The outer end of a robot's left eyebrow is raised and lowered by this lever, which swings ±8° on a fixed Ø3 pin. Places are given from the pin's axis, with x counted left from the middle of the head. Its neighbours on the pin end at x = 31 and begin again at x = 39.75. A servo's link is pinned to it by an M2 thread-forming shoulder screw, seated at x = 39, 27.4 mm above the axis and 5.8 mm behind it. At the other end it holds a Ø4 × 2 magnet that carries the skin, with its face at x = 39.5, about 32 mm ahead and 11 mm below, turned some 27° outward. It gets there through a window in the skull, whose upper edge is 2 mm below the axis. The skin pulls with about 1 N. Its anchor, a second Ø4 × 2 magnet bonded into it, sits face to face on the lever's and stands 1 mm out of the skin. Build 100 a year, for dry rooms.

Three points at odd angles and a load of about 1 N suit a print in tough resin.

The hub is Ø7 and fills the room on the pin but for 0.25 mm at each end, so it is 8.25 mm long and limits the lever's rocking to about 1.5°. Its bore is 3.2 mm as printed, with a lead-in at both ends.

Both arms are 4 mm thick and lie between x = 35 and 39, in the plane of the link's seat. One rises to an eye with a 1.7 mm pilot for the screw. The other runs forward, 5.5 mm wide, to a knee behind the skull. There it narrows to 3.6 mm and drops forward through the window.

It ends in a Ø6.6 cup set square to the skin, with a glued pocket for the magnet. A rim 0.8 mm high takes the skin's sideways pull. Over the full swing the magnet travels 2 × 32 × sin 8° = 8.9 mm in height.

The model, in FreeCAD:

```python
"""Left outer brow lever. The origin is in the middle of the head at eye level, 48 behind the pin's axis and 35 below it; x points left, y back and z up."""

import math
import FreeCAD as App
import Part
from FreeCAD import Vector

PRINTED_BORE = 3.2
LEAD_IN = 0.3
LINK_PLAY = 0.25
ARM_T = 4
HUB_D = 7
M2_PILOT = 1.7
MAGNET_D = 4
MAGNET_T = 2
ANCHOR_SUNK = 1
PADDLE_WALL, PADDLE_RIM = 1.3, 0.8  # the rim takes the skin's sideways pull off the magnets
GLUE_GAP = 0.2
HEAD = [(-100, 0, -70, -70, -70, 2), (-97, 13, -80, -56, -68, 2), (-91, 24, -85, -37, -63, 2.1), (-82, 36.5, -86, 6, -55, 2.2), (-72, 47.5, -86, 42, -46, 2.4),
        (-60, 56, -87, 66, -38, 2.6), (-45, 61.5, -87, 79, -30, 2.8), (-25, 67, -87, 87, -22, 3), (0, 70.5, -86, 90, -14, 3), (24, 72.5, -89, 92, -7, 2.8),
        (48, 72.5, -88, 91, -2, 2.6), (70, 69, -83, 87, 5, 2.55), (90, 60.5, -71, 78, 12, 2.45), (105, 45, -55, 62, 12, 2.3), (113, 26, -34, 40, 6, 2.2), (116.5, 0, 2, 2, 2, 2)]
BROAD_RELIEF = {
    "eye socket": (26, 2, 14, 12, -4, 0, 2), "brow ridge": (30, 22, 20, 9, 1, 2, 2), "cheek": (35, -29, 18, 20, 2.5, 0, 2),
    "muzzle": (0, -59, 20, 15, 3, 0, 2), "chin": (0, -87, 15, 8, 1.5, 0, 2)}
SKIN = 2.5
INNER_PLANE, OUTER_PLANE = 31, 39  # faces of the horns, from the middle
BROW_AXIS = (-48, 35)
BROW_LUG = (39.75, 43.75)
OUTER_BROW = (40, 24)
X = Vector(1, 0, 0)


def swung(centre, radius, elevation):
    """The point (y, z) at a radius from a centre, so many degrees above the front."""
    return centre[0] - radius * math.cos(math.radians(elevation)), centre[1] + radius * math.sin(math.radians(elevation))


def across(point, diameter, x):
    """A cylinder across the head through (y, z), between two x."""
    return Part.makeCylinder(diameter / 2, x[1] - x[0], Vector(x[0], *point), X)


def arm(a, b, width, x):
    """The solids of a flat arm between two points (y, z), between two x."""
    length = math.dist(a, b)
    dy, dz = -(b[1] - a[1]) / length * width / 2, (b[0] - a[0]) / length * width / 2
    corners = [(a[0] - dy, a[1] - dz), (b[0] - dy, b[1] - dz), (b[0] + dy, b[1] + dz), (a[0] + dy, a[1] + dz)]
    outline = Part.makePolygon([Vector(x[0], *c) for c in corners + corners[:1]])
    bar = Part.Face(outline).extrude(X * (x[1] - x[0]))
    return [bar, across(a, width + 0.2, x), across(b, width + 0.2, x)]


def between(rows, at, key):
    """The row at `at` on a smooth curve through the rows."""
    xs = [key(r[0]) for r in rows]
    x = min(max(key(at), xs[0]), xs[-1])
    k = min(sum(v <= x for v in xs), len(xs) - 1) - 1
    step = xs[k + 1] - xs[k]
    t = (x - xs[k]) / step

    def slope(i, c):
        lo, hi = max(i - 1, 0), min(i + 1, len(xs) - 1)
        return (rows[hi][c] - rows[lo][c]) / (xs[hi] - xs[lo]) * step

    return [(1 + 2 * t) * (1 - t) ** 2 * rows[k][c] + t * (1 - t) ** 2 * slope(k, c) + t * t * (3 - 2 * t) * rows[k + 1][c] + t * t * (t - 1) * slope(k + 1, c)
            for c in range(1, len(rows[0]))]


def oval(angle, fullness):
    """A point of the unit oval, by its angle from the front."""
    s, c = math.sin(angle), math.cos(angle)
    r = (abs(s) ** fullness + abs(c) ** fullness) ** (-1 / fullness)
    return r * s, -r * c


def mounds(table, x, z):
    total = 0
    for x0, z0, wide, high, rise, droop, square in table.values():
        for u in {(x - x0) / wide, (x + x0) / wide}:
            total += rise * math.exp(-abs(u) ** square - ((z - z0 + droop * u * u) / high) ** 2)
    return total


HEAD_MID, HEAD_HALF = (HEAD[-1][0] + HEAD[0][0]) / 2, (HEAD[-1][0] - HEAD[0][0]) / 2


def head_point(level, angle, under):
    """The point of the face at that level and angle from the front, `under` below the skin's outside."""
    width, front, back, mid, full = between(HEAD, level, lambda v: math.asin((v - HEAD_MID) / HEAD_HALF))
    sideways, along, up = (1 - under / size for size in (max(r[1] for r in HEAD), max(r[3] for r in HEAD), HEAD_HALF))
    s, c = oval(angle, full)
    x, y, z = width * s * sideways, (mid + c * (mid - front)) * along, HEAD_MID + (level - HEAD_MID) * up
    return Vector(x, y - mounds(BROAD_RELIEF, x, z) * min(-3 * c, 1), z)


def on_head(under, z, x):
    """The point on the face at height z and at x, and the direction outward."""
    level = HEAD_MID + (z - HEAD_MID) / (1 - under / HEAD_HALF)
    low, high = -math.pi / 2, math.pi / 2
    for _ in range(40):
        angle = (low + high) / 2
        p = head_point(level, angle, under)
        low, high = (angle, high) if p.x < x else (low, angle)
    around = head_point(level, angle + 0.02, under) - head_point(level, angle - 0.02, under)
    upward = head_point(level + 1, angle, under) - head_point(level - 1, angle, under)
    return p, around.cross(upward).normalize()


hub = (INNER_PLANE + LINK_PLAY, BROW_LUG[0] - LINK_PLAY)
spot = OUTER_BROW
pin = swung(BROW_AXIS, 28, 102)
x = (OUTER_PLANE - ARM_T, OUTER_PLANE)  # in line with the horn

# The face of the magnet that carries the skin anchor
skin_point, outward = on_head(SKIN, spot[1], spot[0])
magnet_face = skin_point + outward * (ANCHOR_SUNK - MAGNET_T)


def boss(diameter, z):
    """A cylinder along the magnet's axis, between two distances from its face."""
    return Part.makeCylinder(diameter / 2, z[1] - z[0], magnet_face + outward * z[0], outward)


knee = (magnet_face.y + 8, 32)
tip = (magnet_face.y + 3.6, spot[1] + 2)
outside = MAGNET_D + 2 * PADDLE_WALL

lever = across(BROW_AXIS, HUB_D, hub).multiFuse([
    *arm(BROW_AXIS, pin, 5.5, x),
    *arm(BROW_AXIS, knee, 5.5, x),
    *arm(knee, tip, 3.6, x),
    boss(outside, (-MAGNET_T - PADDLE_WALL, PADDLE_RIM)),
]).removeSplitter()

# The cup at the lever's tip, for its magnet and, with a lead-in, the foot of the skin's anchor
lever = lever.cut(boss(2 * outside, (PADDLE_RIM, 5)))
lever = lever.cut(boss(MAGNET_D + GLUE_GAP, (-MAGNET_T, 2 * MAGNET_T)))
mouth = (MAGNET_D + GLUE_GAP) / 2
lever = lever.cut(Part.makeCone(mouth, mouth + PADDLE_RIM - LEAD_IN, PADDLE_RIM - LEAD_IN, magnet_face + outward * LEAD_IN, outward))

# The running bore of the hub, with a lead-in at each end
r = PRINTED_BORE / 2
lever = lever.cut(across(BROW_AXIS, PRINTED_BORE, hub))
lever = lever.cut(Part.makeCone(r + LEAD_IN, r, LEAD_IN, Vector(hub[0], *BROW_AXIS), X))
lever = lever.cut(Part.makeCone(r, r + LEAD_IN, LEAD_IN, Vector(hub[1] - LEAD_IN, *BROW_AXIS), X))

# The end of the lever, into which its pin is screwed
lever = lever.cut(across(pin, M2_PILOT, x))

result = lever.removeSplitter()
Part.show(result)
```
